A drone's tilting camera head hangs in a U-shaped housing, and this is the half below the tilt axis. The origin is mid-axis, x along it, y rearward, z up. The upper half meets it at z = 0, with 1.7 mm screws at x = ±19.5, y = 22. The head is 38.5 mm wide and sweeps 15 mm behind the axis.

At +x, a 12 mm motor extends from x = 19.6 to 27.6; its first 2.3 mm turns with the head, and its last 2.4 mm has flats 10.4 mm apart that must take 6 mN·m. At -x, a pin has a 6 mm neck, 1.3 mm long, from x = -19.75, then an 8.5 mm flange. A 33 x 14 mm video board making 1 W is screwed down at x = ±13, y = 26.8, underside at z = -0.8. Under it lies a 33 x 16.6 mm metal heat plate, underside at z = -4.4, which needs cooling air and has a 4.2 mm hole in line with each of the board's screws. Leads run to both pivots. Make 50,000 a year.

Splitting the housing through the tilt axis makes each pivot seat a half-round that draws straight from the mould. I use ABS with 1.2 mm walls, sprayed silver.

The arms stand 39.5 mm apart, 0.5 mm clear of the head on each side, and the cross-piece starts 16.5 mm behind the axis. Each arm is 5.25 mm thick, which leaves 2.85 mm inside for leads. Round bosses, 15 mm across and 58.4 mm over both, make room for the motor's end, and I ask the upper half's designer for the same size. At 58 mm they would fall 0.05 mm short: the end wall would slope in to x = 27.55 at the motor's rim, and the motor ends at 27.6. At 58.4 mm the wall is at 27.75 there, which leaves 0.15 mm. A pad inside one bears on the motor's lower flat and takes its torque. The other arm's wall is 1.2 mm thick and sits in the pin's 1.3 mm neck.

The floor's inside is at z = -8.3. Two ribs carry the heat plate at -4.4, so 3.9 mm stays open under it for air. Nine slots of 1 x 12 mm feed that space, in a panel sunk by 0.3 mm. Bosses for the board and the upper half have 1.35 mm pilots for the tapping screws.

CAD program (CadQuery, mm):

```python
"""Yoke bottom."""

import math
import cadquery as cq

WALL = 1.2
DRAFT = 1
INSIDE_R = WALL / 2
SCREW_PILOT = 1.35
BOSS_D = 3.8
YOKE_W, YOKE_GAP, YOKE_R, YOKE_Y, YOKE_TOP = 50, 39.5, 9.5, (16.5, 37), 16.8
YOKE_CORNER, YOKE_CHAMFER, YOKE_FACET = (3, 9), (5, 3), 1.2
YOKE_BOSS_D, YOKE_OVER = 15, 58.4  # the sloping end wall clears the motor's rim by 0.15
YOKE_VENTS, YOKE_VENT_PITCH, YOKE_VENT, YOKE_VENT_Y, YOKE_PANEL = 9, 2.5, (1, 12), 28, (26, 15.4, 0.3)
VIDEO_Y = 26.8
VIDEO_CAN = (17, 12, 2)
YOKE_SCREWS, VIDEO_SCREWS = [(-19.5, 22), (19.5, 22)], [(-13, VIDEO_Y), (13, VIDEO_Y)]
SPREADER_T = 0.76
SPREADER_Z = -4.4
PAD_T, PAD_SQUEEZE = 1, 0.15  # thermal pad between can and spreader
VIDEO_Z = SPREADER_Z + SPREADER_T + PAD_T - PAD_SQUEEZE + VIDEO_CAN[2]
TILT_MOTOR_D = 12
TILT_MOTOR_X = (19.6, 22.2, 27.6)
TILT_FLATS = (10.4, 2.4)
IDLER_BEARING = (6, 10, 3)
YOKE_SEATS = [(1, TILT_MOTOR_D / 2 + 0.4), (-1, IDLER_BEARING[0] / 2)]  # side and radius


def tan(degrees):
    return math.tan(math.radians(degrees))


def posts(spots, d, z0, z1):
    """Round bosses: rooted at z0, d across at their free end z1."""
    high = z1 - z0
    return (
        cq.Workplane("XY", origin=(0, 0, z0))
        .pushPoints(spots)
        .circle(d / 2 + high * tan(DRAFT))
        .extrude(high, taper=DRAFT)
    )


def pads(spots, w, l, z0, z1):
    """Rectangular ribs: w by l at z0, drawn in toward z1."""
    return cq.Workplane("XY", origin=(0, 0, z0)).pushPoints(spots).rect(w, l).extrude(z1 - z0, taper=DRAFT)


def holes(spots, d, z0, z1):
    return cq.Workplane("XY", origin=(0, 0, z0)).pushPoints(spots).circle(d / 2).extrude(z1 - z0)


def yoke_body(inset=0):
    """Half of the U with its two bosses, below the tilt axis."""
    outer, inner, r = YOKE_W / 2 - inset, YOKE_GAP / 2 + inset, YOKE_R - inset
    front, back = YOKE_Y[0] + inset, YOKE_Y[1] - inset
    half = [
        (inner, front),
        (inner, -YOKE_R - 2),
        (outer, -YOKE_R - 2),
        (outer, YOKE_Y[1] - YOKE_CORNER[1] - inset / 6),
        (outer - YOKE_CORNER[0] + inset / 3, back),
    ]
    plan = (
        cq.Workplane("XY")
        .polyline(half + [(-x, y) for x, y in half[::-1]])
        .close()
        .extrude(YOKE_TOP + 1, taper=0.7)
        .mirror("XY")
    )
    knee = YOKE_Y[1] - YOKE_CHAMFER[0] - inset / 4
    flank = (
        cq.Workplane("YZ")
        .moveTo(-r, 0)
        .threePointArc((-r * math.sqrt(0.5), -r * math.sqrt(0.5)), (0, -r))
        .lineTo(knee, -r)
        .lineTo(knee + 2 * YOKE_CHAMFER[0], 2 * YOKE_CHAMFER[1] - r)
        .lineTo(knee + 2 * YOKE_CHAMFER[0], 0)
        .close()
        .extrude(YOKE_W, both=True)
    )
    body = plan.intersect(flank)

    # a facet where the bevel meets each rear corner
    for sx in (-1, 1):
        normal = (
            cq.Vector(sx * YOKE_CORNER[1], YOKE_CORNER[0], 0).normalized()
            + cq.Vector(0, YOKE_CHAMFER[1], -YOKE_CHAMFER[0]).normalized()
        )
        corner = (sx * (YOKE_W / 2 - YOKE_CORNER[0]), YOKE_Y[1], YOKE_CHAMFER[1] - YOKE_R)
        facet = cq.Plane(corner, normal.cross(cq.Vector(0, 0, 1)), normal)
        body = body.cut(cq.Workplane(facet).workplane(offset=-YOKE_FACET - inset).rect(40, 40).extrude(20))

    if inset == WALL:  # the room's corners are round

        def rounded(edge):
            c = edge.Center()
            rim = c.z > -0.01
            seam = abs(c.y) < 0.1  # the round front runs smoothly into the floor
            inside_corner = 0.1 < c.y < front + 2 and c.z > 1 - r
            return not (rim or seam or inside_corner)

        body = body.edges().filter(rounded).fillet(INSIDE_R)

    end, boss = YOKE_OVER / 2 - inset, YOKE_BOSS_D / 2 - inset
    profile = [
        (outer - 1.5, 0),
        (outer - 1.5, boss),
        (end - 1 + inset / 2, boss),
        (end - 0.25, boss - 0.8 + inset / 2),
        (end, 0),
    ]
    for sx in (-1, 1):
        body = body.union(
            cq.Workplane("XY")
            .polyline([(sx * x, radius) for x, radius in profile])
            .close()
            .revolve(360, (0, 0, 0), (1, 0, 0))
        )
    return body.cut(cq.Workplane("XY").box(80, 120, 20, centered=(True, True, False)))


def yoke_half():
    """The shell of one half, with the seats of the tilt motor (+x) and of the idler pin (-x)."""
    shell = yoke_body().cut(yoke_body(WALL))
    past = 0.2
    for sx, r in YOKE_SEATS:
        shell = shell.cut(
            cq.Workplane("YZ", origin=(sx * (YOKE_GAP / 2 - past), 0, 0)).circle(r).extrude(sx * (2 + past))
        )
    flat, r = TILT_FLATS[0] / 2, YOKE_BOSS_D / 2 - WALL / 2
    chord = math.sqrt(r**2 - flat**2)
    pad = (  # bears on the motor's flat
        cq.Workplane("YZ", origin=(TILT_MOTOR_X[2] - TILT_FLATS[1] + 0.1, 0, 0))
        .moveTo(-chord, -flat)
        .threePointArc((0, -r), (chord, -flat))
        .close()
        .extrude(TILT_FLATS[1] + 0.2)
    )
    return shell.union(pad)


# sunk round the vents, and on over the bevel
panel = (
    cq.Workplane("XY", origin=(0, YOKE_VENT_Y, -YOKE_R))
    .rect(*YOKE_PANEL[:2])
    .extrude(YOKE_CHAMFER[1] + 1)
    .edges("|Z")
    .chamfer(2)
    .cut(yoke_body().translate((0, 0, YOKE_PANEL[2])))
)

vent = cq.Sketch().rect(*YOKE_VENT).vertices().fillet(0.45)
vents = (
    cq.Workplane("XY", origin=(0, YOKE_VENT_Y, -YOKE_R))
    .rarray(YOKE_VENT_PITCH, 1, YOKE_VENTS, 1)
    .placeSketch(vent)
    .extrude(4)
)

yoke = (
    yoke_half()
    .cut(panel)
    .cut(vents)
    .union(posts(YOKE_SCREWS, BOSS_D, WALL / 2 - YOKE_R, 0))
    .cut(holes(YOKE_SCREWS, SCREW_PILOT, 0, -6))
    .union(posts(VIDEO_SCREWS, BOSS_D, WALL / 2 - YOKE_R, VIDEO_Z))
    .union(pads(VIDEO_SCREWS, WALL, BOSS_D + 5, WALL / 2 - YOKE_R, SPREADER_Z))  # the spreader lies on these ribs
    .cut(holes(VIDEO_SCREWS, SCREW_PILOT, VIDEO_Z, WALL - YOKE_R))
)

result = yoke
```
